Behind a lifting mast with chains, people must be kept out but still be able to see the chains. Datum: y from the truck's middle (near side negative), z from the floor; the guard lies against cross ties whose rear faces are at x = 230.
- Fixing points on the ties: (±200, 920), (±200, 1,574), (-80, 1,876), (200, 1,876). Each is a 10 mm steel sleeve, 3.6 mm long under a 17 mm flange.
- The ties are 15 mm thick and welded one by one to the rear faces (x = 215) of two fixed uprights, which begin at y = ±285 and run outward. The moving mast has a cross tie of its own, which passes in front of the fixed ones with its rear face at x = 205 and its ends at y = ±269.
- A crowned plastic lid stands below. In the guard's plane its top is at z = 826 in the middle, 822 at y = ±200 and 811 at ±290.
- A control box takes up y = -288 to -110 from z = 1,595 upward.
- Cover the mast from the lid to the top fixings, 580 wide.
- Assembled at 20 °C, used at 5 to 40 °C; knocks from hands and tools.
- 120 a year.

It has to be clear and survive knocks, so I choose polycarbonate, 3 mm thick and flat, routed from sheet. A tool for a formed guard would bring nothing here.

The lower edge follows the lid's crown about 4 mm above it. The near top corner is stepped out round the control box, with 5 to 6 mm of air. The step's inner corner has a 6 mm radius, since a sharp notch is where polycarbonate cracks.

Heat decides the holes. Polycarbonate grows about 58 millionths per degree more than the steel behind it. Over the 956 mm between lowest and highest fixings, 20 degrees make 1.1 mm. The two lower holes are 10.5 mm and locate the sheet. The four upper ones are 13 mm, which gives 1.5 mm each way, and the 17 mm flanges still cover them. Heat leaves only 0.4 mm of that for the ties, and welded ties can stand 1 mm or more off. So I ask the mast's designer to have their six holes drilled and tapped after welding, through one template with the guard's hole pattern.

The sheet alone would not keep fingers out at its sides. It lies on 15 mm ties, which leaves a slot of 15 mm between it and the uprights, and the moving tie, which shears past the fixed ones at 10 mm, runs about 20 mm inside it. ISO 13857 asks for 120 mm behind such a slot. So I ask the mast's designer for flat bars 20 x 12, welded to the rear face of each upright from y = ±285 outward, between the ties and from the lowest tie down to z = 752. They leave 3 mm, and the sheet reaches 5 mm over them, so that they catch its edges when someone leans on it. The lowest pair passes in front of the lid, thinned there to stay 3 mm off it, since bars that ended above the lid would leave a finger's way under them. Edges folded forward on the sheet would need no bars, but would leave the slot open beside the control box.

The part in FreeCAD (millimetres):

```python
"""Mast guard."""

import FreeCAD as App
import Part
from FreeCAD import Vector

REAR = Vector(1, 0, 0)

FRONT_WALL_X = 215
TIE_T = 15
TIE_Z = (920, 1600, 1900)
TIE_BACK = FRONT_WALL_X + TIE_T
GUARD_T, GUARD_HALF, GUARD_Z, GUARD_STEP = 3, 290, (830, 1890), (-104, 1590)  # its sides reach 5 over the bars on the uprights
GUARD_FOOT = [(GUARD_HALF, GUARD_Z[0] - 15, 12), (200, GUARD_Z[0] - 3), (100, GUARD_Z[0])]
GUARD_SCREWS = [Vector(TIE_BACK + GUARD_T, y, z) for z, near in ((TIE_Z[0], -200), (TIE_Z[1] - 26, -200), (TIE_Z[2] - 24, -80)) for y in (near, 200)]
GUARD_HOLES = [10.5] * 2 + [13] * 4  # the lower two sleeves locate the sheet, and it grows with warmth past the upper four


def plate(points, x, thickness):
    """A polygon plate from x towards the rear; a third number rounds that corner."""
    corners = [Vector(x, p[0], p[1]) for p in points]
    solid = Part.Face(Part.makePolygon(corners + corners[:1])).extrude(REAR * thickness)
    for y, z, *radius in points:
        if radius:
            middle = Vector(x + thickness / 2, y, z)
            edges = [e for e in solid.Edges if e.CenterOfMass.distanceToPoint(middle) < 0.01]
            solid = solid.makeFillet(radius[0], edges)
    return solid


def holes(places, diameter, depth):
    """Holes going depth into the work from each place."""
    return [Part.makeCylinder(diameter / 2, depth, place, -REAR) for place in places]


def make_mast_guard():
    (step_y, step_z), top = GUARD_STEP, GUARD_Z[1]
    guard = plate([*[(-y, *rest) for y, *rest in GUARD_FOOT], *GUARD_FOOT[::-1], (GUARD_HALF, top, 12), (step_y, top, 12),
                   (step_y, step_z, 6), (-GUARD_HALF, step_z, 12)], TIE_BACK, GUARD_T)
    for screw, diameter in zip(GUARD_SCREWS, GUARD_HOLES):
        guard = guard.cut(holes([screw], diameter, GUARD_T))
    return guard


result = make_mast_guard()
Part.show(result)
```
